Two of these go in the left claw of each toy robot, so 200,000 a year.

The finger is fixed, and sits on two parallel 3 mm steel pins. Take the upper pin as zero: the lower one is 5.5 mm below and 0.3 outward. At its narrowest, the palm's opening leaves 3.8 mm above the upper pin and 5.8 mm to either side of it. Four fingers stand side by side along the pins in 27.8 mm.

It should look like a jointed claw, curling inward beneath the thumb, whose tip lies 21.7 mm inward and 19.3 mm down. Leave a gap there for play with darts, whose stems are 4 mm thick; the claw carries 2 g of them at most. If the arm runs into something, the fingertip feels about 1 N. Of the outermost finger, only one side face and the edges are seen. The next one shows its edges and, as the finger behind it is shorter, the last 5 mm of its other side face. Indoor use, by children.

Two pins already stop the finger from turning, so it can be one rigid ABS moulding. It is 6.9 mm thick; four take 27.6 of the 27.8 mm.

Since one side face lies against the next finger, the claw is cored from there. It stays hidden but for the inner finger's tip, where about 3 mm of the open core shows from behind. The coring is the same in both. That leaves a 2 mm face and walls of about 1.8 mm, which cool evenly and stay light. The root is left solid round the pins, so both bores run through the full thickness. They are 3.02 mm at the visible face and widen slightly towards the hidden one with the core pins' draft.

The outline drops 32 mm below the upper pin and hooks about 25 mm inward, passing nearly 5 mm under the thumb's tip. Three grooves 0.5 mm deep suggest the joints; behind them 1.3 to 1.5 mm of wall is left. The rim of the visible face is bevelled for the child's hand.

The model, in build123d:

```python
"""Left finger. x points outward, y up, and z from the hidden face at 0 to the visible one; the upper pin lies at x = 7, y = -17.3."""

import math
from build123d import *

DRAFT = 1
PIN_DRAFT = 0.6
CORNER = 1
PIN = 3
FINGER_PINS = [(7, -17.3), (7.3, -22.8)]
FINGER = [(10.5, -13.8, 2.5), (12.5, -22, 2), (12.6, -29, 2), (9.5, -39.5, 3), (2, -47.3, 3), (-15, -49.3, 2.5), (-18.7, -45.8, 2.5), (-15, -41.3, 2.5), (-4.5, -39.3, 1), (1, -32, 1), (2, -22, 2), (3.3, -13.8, 2.5)]
FINGER_THICK, KNUCKLES = 6.9, [((6.3, -31.5), -8), ((3, -38.8), -32), ((-3, -43.5), -75)]
CUT = Mode.SUBTRACT


def tan(degrees):
    return math.tan(math.radians(degrees))


def oblong(x0, x1, y0, y1, radius=0):
    return [(x0, y0, radius), (x1, y0, radius), (x1, y1, radius), (x0, y1, radius)]


def outline(points, z=0, inset=0):
    """A closed wire through corners (x, y) or (x, y, radius), moved inward by inset."""
    turn = math.copysign(1, sum(a[0] * b[1] - a[1] * b[0] for a, b in zip(points, [*points[1:], points[0]])))
    corners = []
    for k, p in enumerate(points):
        here, last, after = (Vector(q[0], q[1], z) for q in (p, points[k - 1], points[(k + 1) % len(points)]))
        come, go = (here - last).normalized(), (after - here).normalized()
        here += Vector(-come.Y - go.Y, come.X + go.X) * (turn * inset / (1 + come.dot(go)))
        if len(p) < 3 or not p[2]:
            corners.append([here])
            continue
        bend = math.acos(come.dot(go))
        radius = max(p[2] - inset * math.copysign(1, turn * come.cross(go).Z), 0.15)
        leg = radius * math.tan(bend / 2)
        corners.append([here - come * leg, here + (go - come).normalized() * (radius / math.cos(bend / 2) - radius), here + go * leg])
    edges = []
    for corner, after in zip(corners, [*corners[1:], corners[0]]):
        edges += [Edge.make_three_point_arc(*corner)] if len(corner) > 1 else []
        edges.append(Edge.make_line(corner[-1], after[0]))
    return Wire(edges)


def stack(points, *levels):
    """A solid through one outline at several levels (z, inset)."""
    return Solid.make_loft([outline(points, z, inset) for z, inset in levels], ruled=True)


def block(points, z0, z1, draft=DRAFT, inset=0):
    """The outline at z0, narrowing by draft on its way to z1."""
    if not draft:
        return Solid.extrude(Face(outline(points, z0, inset)), (0, 0, z1 - z0))
    return stack(points, (z0, inset), (z1, inset + abs(z1 - z0) * tan(draft)))


def pocket(points, mouth, floor, draft=DRAFT, inset=0, radius=CORNER):
    """A cored room of this outline, whose walls meet its floor and each other in a radius."""
    turns = [(b[0] - a[0]) * (c[1] - b[1]) - (b[1] - a[1]) * (c[0] - b[0]) for a, b, c in zip([points[-1], *points], points, [*points[1:], points[0]])]
    way, least = sum(a[0] * b[1] - a[1] * b[0] for a, b in zip(points, [*points[1:], points[0]])), inset + abs(floor - mouth) * tan(draft) + radius + 0.2
    room = block([(*p[:2], max([least, *p[2:]])) if turn * way > 0 else p for p, turn in zip(points, turns)], mouth, floor, draft, inset)
    return room.fillet(radius, room.edges().group_by(Axis.Z)[-(floor > mouth)])


def turned(profile, at=(0, 0)):
    """A solid of revolution about z from corners (radius, z)."""
    face = Face(Plane.XZ * outline(profile))
    return Pos(at[0], at[1]) * Rot(0, 0, 20) * Solid.revolve(face, 360, Axis.Z)


def cored(d, z0, z1):
    """A long bore with lead-ins: d across at z0, and widening towards z1 as its core pin's draft asks."""
    way, r0, r1 = math.copysign(1, z1 - z0), d / 2, d / 2 + abs(z1 - z0) * tan(PIN_DRAFT)
    return turned([(0, z0 - 0.1 * way), (r0 + 0.3, z0 - 0.1 * way), (r0, z0 + 0.3 * way), (r1, z1 - 0.3 * way), (r1 + 0.3, z1 + 0.1 * way), (0, z1 + 0.1 * way)])


def digit(points, thick, joints, bosses, holes):
    """A finger or thumb, hollow from behind, with a groove at each joint."""
    with BuildPart() as part:
        add(stack(points, (0, 0), (thick - 1.3, 0.1), (thick, 1.3)))
        add([Pos(*at) * Rot(0, 0, turn) * block(oblong(-6.5, 6.5, -0.3, 0.3), -1, thick + 1, -DRAFT) for at, turn in joints], mode=CUT)
        add(stack(points, (0, 0.5), (thick - 1.55, 0.6), (thick - 0.5, 1.6)))
        with BuildPart(mode=CUT):
            add(pocket(points, -1, thick - 2, inset=1.8))
            add(bosses, mode=CUT)
        add(holes, mode=CUT)
    return part.part


points = FINGER

root = block(oblong(0, 15, FINGER_PINS[-1][1] - 3, -10), -1, FINGER_THICK, -PIN_DRAFT)

result = digit(points, FINGER_THICK, KNUCKLES, root, [Pos(*at) * cored(PIN + 0.02, FINGER_THICK, 0) for at in FINGER_PINS])
```
